- Holds a 160 g action camera above a quadcopter's nose and damps motor vibration.
- Datum: frame centre, on the top plate's upper face; y to the tail.
- Camera joint: two 3 mm prongs, 6.2 mm apart centre to centre, on an M5 × 20 bolt with an 8 mm dome nut. Hinge axis across the frame at y = -48.7, 10.5 mm up.
- M3 threads wait below the 2 mm top plate at (±14.8, -63) and (±13, -34.3). Whatever uses them also holds the plate's front down.
- Propellers sweep to 19.7 mm from the centre line.
- Height limit: 25 mm above the datum.
- Load: 13 N in any direction, at the camera's centre, about 30 mm above the hinge.
- The bolt must tighten with one tool, so its nut may not turn.
- 2,000 a year.

Damping asks for a soft material, so the mount is moulded in TPU and the shape supplies the stiffness: a tower that widens to its base, 18 mm high.

Three fingers, 3 mm thick with 3.2 mm gaps at their roots, take the camera's prongs. The outer two are backed by cheeks. A hexagon pocket, 8.3 mm across flats, stops the nut from turning, and a round one takes the bolt's head. Between the pockets the grip is 15.4 mm, which leaves 4.6 mm of bolt for the nut. The pockets face sideways, so the mould needs a slide on each side.

The base is 2.8 mm thick and takes four M3 × 8. With their heads drawn 0.3 mm into it, they keep 3.5 mm of thread. A 13 N pull upwards at the hinge puts 6.5 N on each pair of screws; the same pull forwards, at the camera's centre, puts 13 × 40.5/28.7 = 18 N on the rear pair. The sides stop at 17.6 mm, 2.1 mm from the propellers.

CAD program (build123d, mm):

```python
"""Action mount. Three fingers in a faceted tower, with a wing and a gusset each side round the pockets of the hinge bolt's head and nut.
Here z = 0 is the ground under the quadcopter, 35 below the top plate's upper face; x and y are the brief's."""

import math
from build123d import *

TOP_T = 2
SKID_H = 5
STANDOFF_L = 28
Z_FLOOR = SKID_H  # top of the bottom plate, underside of the arms
Z_TOP = Z_FLOOR + STANDOFF_L
Z_DECK = Z_TOP + TOP_T
SOFT_DRAFT = 0.6
STANDING = (Align.CENTER, Align.CENTER, Align.MIN)
M3_CLEAR = 3.2
FRONT_POST = (13, -34.3)
BRACKET_IN = 12
BOSS_T = 5.6
EAR_IN = BRACKET_IN - 0.2
NOSE_TOP_SCREW = (BRACKET_IN + BOSS_T / 2, -63)


def flip_x(corners):
    return [(-x, y, *rest) for x, y, *rest in corners]


def pair(*places):
    return [*places, *flip_x(places)]


def whole(half):
    """The right half of an outline and its mirror image."""
    return half + flip_x([c for c in reversed(half) if c[0]])


NOTCH_HALF = 7.3
TOP_EAR = -66.3
TOP_NOTCH = -61.3
HINGE_Y, HINGE_Z, MOUNT_TOP, MOUNT_BASE = -48.7, 45.5, 53, 2.8
CHEEK_CORES, CHEEK_CORE = [(9.5, HINGE_Y + way * 6) for way in (1, -1)], (2.2, 1.8, 5)
FINGER_T, FINGER_GAP, HINGE_HOLE, NUT_FLATS, HEAD_POCKET = 3, 3.2, 5.3, 8.3, 9.2  # three-prong action camera joint, M5 x 20 and DIN 1587 nut
CROWN_X, CROWN_HALF, MOUNT_HALF = 10.2, 3, BRACKET_IN + BOSS_T
MOUNT_PLAN = whole([
    (NOTCH_HALF, TOP_NOTCH, 1.2), (EAR_IN, TOP_EAR, 0.6), (MOUNT_HALF, TOP_EAR, 2.5), (MOUNT_HALF, -51, 3), (15.6, -42, 3),
    (16.2, -31.1, 3), (9.8, -31.1, 3), (9, 2 * HINGE_Y - TOP_NOTCH, 1)])
CHEEK_FOOT, GUSSET_FOOT = (11.8, 44.3), (MOUNT_HALF, 39.5)
WING_TOP = ((11.8, -56.3, 44.3), (17.3, -57.2, 41), (12, -51, 46))
RIB_TOP, RIB_CORNER = ((NOTCH_HALF, -58.3, 40.7), (10.2, -62, 37.5), (11.5, -58.3, 39.5)), (11.5, -57, 41)
SCALLOP_Y, SCALLOP_D, HEAD_ROOM, ROOF_ANGLE = -61.5, 10.4, 6.6, 38


def outline(corners, plane=Plane.XY, grow=0):
    """A face through corners (x, y) or (x, y, radius), grown all round if asked."""
    if sum(a[0] * b[1] - a[1] * b[0] for a, b in zip(corners, [*corners[1:], corners[0]])) < 0:
        corners = corners[::-1]
    points, bends = [Vector(*c[:2]) for c in corners], []
    for k, here in enumerate(points):
        radius = (*corners[k], 0)[2]
        back, on = (points[k - 1] - here).normalized(), (points[(k + 1) % len(points)] - here).normalized()
        half = math.acos(back.dot(on)) / 2
        run, rise = radius / math.tan(half), radius / math.sin(half) - radius
        bends.append((here + back * run, here + (back + on).normalized() * rise, here + on * run) if radius else (here,))
    with BuildSketch(plane) as face:
        with BuildLine():
            for before, bend in zip([bends[-1], *bends], bends):
                Line(before[-1], bend[0])
                if len(bend) == 3:
                    ThreePointArc(*bend)
        make_face()
        if grow:
            offset(amount=grow)
    return face.sketch


def faceted(low, high, facets, inset=0):
    """A block from corner to corner, less what lies outside each facet (three points, anticlockwise from outside)."""
    with BuildPart() as block:
        with Locations(low):
            Box(*(b - a for a, b in zip(low, high)), align=Align.MIN)
        for a, b, c in facets:
            normal = (Vector(b) - Vector(a)).cross(Vector(c) - Vector(a))
            split(bisect_by=Plane(a, z_dir=normal).offset(-inset), keep=Keep.BOTTOM)
    return block.part


def slope_x(a, b):
    """The facet along y through two places (x, z), with its outside on the right."""
    return (a[0], 0, a[1]), (a[0], 1, a[1]), (b[0], 0, b[1])


def slope_y(a, b):
    """The facet along x through two places (y, z), with its outside on the right."""
    return (1, *a), (0, *a), (0, *b)


def roof(radius):
    """The pointed roof of a round pocket; x is up."""
    c, s = math.cos(math.radians(ROOF_ANGLE)), math.sin(math.radians(ROOF_ANGLE))
    return outline([(0, 0), (radius * c, -radius * s), (radius / c, 0), (radius * c, radius * s)])


def hinge_seat(side):
    """Half of the hinge hole, with the pocket for the nut on the right or for the bolt's head on the left."""
    hinge, grip = Plane((0, HINGE_Y, HINGE_Z), x_dir=(0, 0, 1), z_dir=(side, 0, 0)), 1.5 * FINGER_T + FINGER_GAP
    with BuildPart() as seat:
        with BuildSketch(hinge):
            Circle(HINGE_HOLE / 2)
        extrude(amount=grip)
        with BuildSketch(hinge.offset(grip)):
            if side > 0:
                RegularPolygon(NUT_FLATS / 2, 6, major_radius=False)
                add(outline([(0, 0), (2.4, -NUT_FLATS / 2), (5.6, 0), (2.4, NUT_FLATS / 2)]))
            else:
                Circle(HEAD_POCKET / 2)
                add(roof(HEAD_POCKET / 2))
        extrude(amount=2 * MOUNT_HALF)
    return seat.part


def from_above(places, z):
    return [Location((x, y, z)) for x, y in places]


base, foot = Z_DECK + MOUNT_BASE, HINGE_Y - TOP_NOTCH
front = slope_y((HINGE_Y - CROWN_HALF, MOUNT_TOP), (HINGE_Y - foot, Z_DECK))
rear = slope_y((HINGE_Y + foot, Z_DECK), (HINGE_Y + CROWN_HALF, MOUNT_TOP))
with BuildPart() as mount:
    add(faceted((0, TOP_EAR, Z_DECK), (MOUNT_HALF, HINGE_Y + foot, MOUNT_TOP), [front, rear, slope_x(CHEEK_FOOT, (CROWN_X, MOUNT_TOP))]))
    add(faceted((0, TOP_EAR, Z_DECK), (MOUNT_HALF, HINGE_Y, MOUNT_TOP), [front, WING_TOP]))
    add(faceted((0, HINGE_Y, Z_DECK), (MOUNT_HALF, HINGE_Y + foot, MOUNT_TOP), [rear, slope_x(GUSSET_FOOT, (CROWN_X, MOUNT_TOP))]))
    add(faceted((NOTCH_HALF, TOP_EAR, Z_DECK), RIB_CORNER, [RIB_TOP]))
    with Locations((0, TOP_EAR, Z_DECK)):
        Box(MOUNT_HALF, 40, MOUNT_BASE, align=Align.MIN)
    with Locations((NOSE_TOP_SCREW[0], SCALLOP_Y, base)):
        Cylinder(SCALLOP_D / 2, MOUNT_TOP, align=STANDING, mode=Mode.SUBTRACT)
    with Locations(*from_above(CHEEK_CORES, Z_DECK)):
        Cone(*CHEEK_CORE, align=STANDING, mode=Mode.SUBTRACT)
    with Locations((*FRONT_POST, base)):
        Cylinder(HEAD_ROOM / 2, MOUNT_TOP, align=STANDING, mode=Mode.SUBTRACT)
    spread = (MOUNT_TOP - base) * math.tan(math.radians(SOFT_DRAFT))
    gap = [(FINGER_T / 2, base), (FINGER_T / 2 + FINGER_GAP, base), (FINGER_T / 2 + FINGER_GAP + spread, MOUNT_TOP), (FINGER_T / 2 - spread, MOUNT_TOP)]
    extrude(outline(gap, Plane.XZ), -TOP_EAR, mode=Mode.SUBTRACT)
    mirror(about=Plane.YZ)
    extrude(outline(MOUNT_PLAN), MOUNT_TOP + 1, mode=Mode.INTERSECT)
    with Locations(*pair(FRONT_POST, NOSE_TOP_SCREW)):
        Hole(M3_CLEAR / 2)
    for side in (1, -1):
        add(hinge_seat(side), mode=Mode.SUBTRACT)

result = mount.part
```
